- Ends the swing of a robot's arm by hitting the aluminium housing round the shoulder shaft.
- Shaft: steel, 20 mm, with two flats 17 mm apart. The flats' step and a circlip leave 4.2 mm along the shaft.
- Housing: bore 32 mm, outside 44 mm. A notch 170° wide and 7 mm deep is open through its wall at this place.
- The arm may turn 140° between contacts. The middle of the stop's contact lies in line with the flats.
- Worst torque: 10 N m from the drive, plus a 20 N push at 428 mm, together about 19 N m.
- It must come off without pulling the shaft.
- 240 a year.

A notch of 170° less 140° of travel leaves a finger 30° wide. The rest is a ring that turns inside the housing, so the whole stop is one flat laser-cut piece, 4 mm thick in the 4.2 mm space.

The ring is 30.5 mm across, 0.75 mm clear of the bore all round. The finger reaches 22 mm from the axis, level with the housing's outside, and so uses the wall's full 6 mm. At 19 mm radius, 19 N m press with 1000 N on 6 × 4 mm, or 42 MPa, which the aluminium stands.

The keyed hole settles the steel. It is 20.3 mm round and 17.3 mm across its flats. If the flats lay flush, the torque alone would bear on their ends with about 250 MPa at the edge. That is more than S235 yields at, so it is S355, zinc plated. But the play lets the shaft turn 1.7° first, and then only the edges of its flats bear. At the worst torque even S355 yields there, until strips up to 2 mm wide carry the load at 355 MPa. The dent is about 0.05 mm deep and adds half a degree of play; the stop still can't slip round the shaft. With the play at both ends the arm turns 143° between contacts, 3° more than it may. The finger must be 33° wide, not 30° as drawn, to bring that back to 140°. It slides off once the circlip is out.

CAD program (CadQuery, mm):

```python
"""Shoulder stop."""

import math
import cadquery as cq

def polar(radius, degrees):
    return radius * math.cos(math.radians(degrees)), radius * math.sin(math.radians(degrees))


PLATE = 4
SHAFT_D = 20
HOUSING_D = 44
SHOULDER_SEAT = 32
SHOULDER_FLATS = 17
FLATS_PLAY = 0.3


def notch(half_angle, radius):
    """A sector about +x: an end stop's finger, or the room in which it swings."""
    return [(0, 0), polar(radius, -half_angle), polar(1.5 * radius, -half_angle / 2), polar(1.5 * radius, half_angle / 2), polar(radius, half_angle)]


def keyed_hole(d, across):
    """The cutter for a hole that fits a shaft with two flats."""
    flats = cq.Workplane("XY").rect(2 * d, across + FLATS_PLAY).extrude(PLATE)
    return cq.Workplane("XY").circle((d + FLATS_PLAY) / 2).extrude(PLATE).intersect(flats)


finger = (
    cq.Workplane("XY")
    .polyline(notch(15, HOUSING_D))
    .close()
    .extrude(PLATE)
    .intersect(cq.Workplane("XY").circle(HOUSING_D / 2).extrude(PLATE))
)

stop = (
    cq.Workplane("XY")
    .circle((SHOULDER_SEAT - 1.5) / 2)
    .extrude(PLATE)
    .union(finger)
    .cut(keyed_hole(SHAFT_D, SHOULDER_FLATS))
)

result = stop
```
